- Reinforces a 1.5 mm aluminium deck where a notch for the frame's corner joint cuts into it.
- Datum: the centre of the notch, seen from above. Its outline is a 42 mm square with 3 mm corners, which lies partly beyond the deck's edge.
- The deck's edge runs along x = -16.
- An M4 screw of a leg bracket passes the deck at (-22, -40), only 6 mm from that edge.
- A raised hatch ends in an arc of 67 mm radius about (-90, -101). Stay clear of it.
- A clip on the deck ends at y = -48. From it a parachute's 3 mm aramid bridle runs on along x = -15, over the deck's edge. Nothing may chafe it.
- The leg's 1.4 kN at touchdown goes into a beam by other bolts. The deck only steadies the bracket.
- The deck has two left and two right corners.
- Rain and vibration; hands touch it. 400 a year.

The screw sits close to the edge and the notch, so a second layer there is lighter than a thicker deck. I use 1 mm 5052-H32, laser-cut, tumbled to take the edges off, and anodised.

The plate is 28 × 42 mm before the notch cuts its corner. Its outer edge is flush with the deck's edge, and it follows the notch exactly, so both layers share the load right up to the cut. It ends almost 6 mm from the hatch.

The notch alone would leave two square points where hands reach, at (-16, -21) and (-21, -4), so both are rounded to 1 mm in the laser's outline. The bridle overlaps the outer edge by 0.5 mm and would rest on a sharp edge, so the tumbling must leave a radius of 0.3 mm along the outline and the slot, on both faces. The edges of the round holes lie under the heads of the rivets and the screw, and need only be free of burrs.

Three 3.2 mm rivets, at (-39, -31), (-39, -10) and (-27, -10), hold it beside the notch. The bracket's own screw clamps the fourth corner through a 4.5 mm hole. There is also an 8 × 18 mm slot in the middle.

Nothing is countersunk or folded, so the same plate, turned over, fits the opposite hand. One drawing serves all four corners.

The part in CadQuery (millimetres):

```python
"""Corner doubler. Drawn from the centre of the notch, with z = 0 halfway through the plate; it lies on top of the deck."""

import cadquery as cq

SPAN = 320  # from the middle of the deck to the notch's centre, along x and along y
BLOCK = 40
BLOCK_R = 3
CLEAR = {3: 3.4, 4: 4.5, 5: 5.5, 10: 10.5}
RIVET_HOLE = 3.3
PANEL = 1
CORNER_NOTCH = BLOCK + 2
DOUBLER_FROM, DOUBLER, DOUBLER_RIVETS, DOUBLER_SLOT = (276, 274), (28, 42, 3), [(281, 289), (281, 310), (293, 310)], (18, 8)
LEG_X = 260
SOCKET_BOLT_Y = 20
SOCKET_SCREW_X = 38
POINT_R = 1  # on the two points that the notch leaves
EDGE_R = 0.3  # left by tumbling; the bridle rests on the outer edge

middle = [start + size / 2 - SPAN for start, size in zip(DOUBLER_FROM, DOUBLER)]
length, width, corner_r = DOUBLER

notch = cq.Workplane("XY").box(CORNER_NOTCH, CORNER_NOTCH, 2 * PANEL).edges("|Z").fillet(BLOCK_R)
doubler = (
    cq.Workplane("XY", origin=(*middle, 0))
    .box(length, width, PANEL)
    .edges("|Z")
    .fillet(corner_r)
    .cut(notch)
)
# the points lie nearest to the notch's centre
doubler = doubler.edges("|Z").sort(lambda edge: edge.Center().Length)[:2].fillet(POINT_R)
doubler = (
    doubler.faces(">Z")
    .workplane(origin=(0, 0, 0))
    .pushPoints([tuple(middle)])
    .slot2D(*DOUBLER_SLOT, angle=90)
    .cutThruAll()
)
# Outline and slot, on both faces, as either may lie on top; the round holes come afterwards and stay as cut
doubler = doubler.faces("|Z").edges().fillet(EDGE_R)

for d, holes in ((RIVET_HOLE, DOUBLER_RIVETS), (CLEAR[4], [(LEG_X + SOCKET_SCREW_X, LEG_X + SOCKET_BOLT_Y)])):
    doubler = (
        doubler.faces(">Z")
        .workplane(origin=(0, 0, 0))
        .pushPoints([(x - SPAN, y - SPAN) for x, y in holes])
        .hole(d)
    )

result = doubler
```
